A rubber track with inner teeth turns upward at the heel of a stair climber. This roller carries it round that corner.

1. The tips of the teeth must run at a radius of 28 mm about the roller's axis. The track is 40 mm wide.
2. The axis is a fixed 10 mm bolt between two side plates, 50 mm apart.
3. It turns on two ball bearings, 10 x 26 x 8 mm with C3 play, one at each end.
4. With the truck balanced on a step edge at the heels, each roller bears 1.8 kN.
5. Rain, grit and up to 60 °C. The bearings must not creep in their seats.
6. Keep it light, since two people lift the truck.
7. 800 a year.

The running radius fixes the outside at 56 mm. The same roller in steel would weigh about 0.74 kg. In 6061 it is 0.25 kg, so I turn it from aluminium bar and anodise it against grit and rain.

It is 46 mm wide. That carries the whole 40 mm track and leaves 2 mm at each side plate for a spacer ring. The rims have 1 mm chamfers.

Aluminium grows away from a steel bearing as it warms. Over 40 degrees a 26 mm seat opens by about 26 x 11e-6 x 40 = 0.011 mm. I therefore bore the seats 0.02 mm under size, and the C3 play absorbs the squeeze when cold. At 60 °C that leaves a full-size ring 0.009 mm tight. But a standard outer ring may itself be 0.009 mm under 26 mm, and then no grip is left to stop it creeping. So both outer rings are pressed in with a thin film of retaining compound on the seat. The seats are masked during anodising to keep that size.

Between the seats the bore narrows to 21 mm, a 2.5 mm shoulder that stops each outer ring.

The model, in FreeCAD:

```python
"""Heel roller."""

import FreeCAD as App
import Part
from FreeCAD import Vector

HEEL_R = 28
HEEL_W = 46
HEEL_TIGHT = 0.02
BEARINGS = {608: (8, 22, 7), 6000: (10, 26, 8), 6003: (17, 35, 10), 6205: (25, 52, 15), 6907: (35, 55, 10)}  # bore, outside, width


def half_section(*points):
    """Half the section of a round piece, as (radius, height)."""
    corners = [Vector(r, 0, z) for r, z in points]
    return Part.Face(Part.makePolygon(corners + [corners[0]]))


def wheel_bore(size, width, tight):
    """Two bearing seats with lead-ins and the shoulder between them, from the far face back to the near one."""
    bore, outside, deep = BEARINGS[size]
    r, lip = (outside - tight) / 2, outside / 2 - 2.5
    return [(r + 0.5, width), (r, width - 0.5), (r, width - deep), (lip, width - deep), (lip, deep), (r, deep), (r, 0.5), (r + 0.5, 0)]


section = half_section((HEEL_R - 1, 0), (HEEL_R, 1), (HEEL_R, HEEL_W - 1), (HEEL_R - 1, HEEL_W), *wheel_bore(6000, HEEL_W, HEEL_TIGHT))
roller = Part.makeSolid(section.revolve(Vector(0, 0, 0), Vector(0, 0, 1), 360))

result = roller
Part.show(result)
```
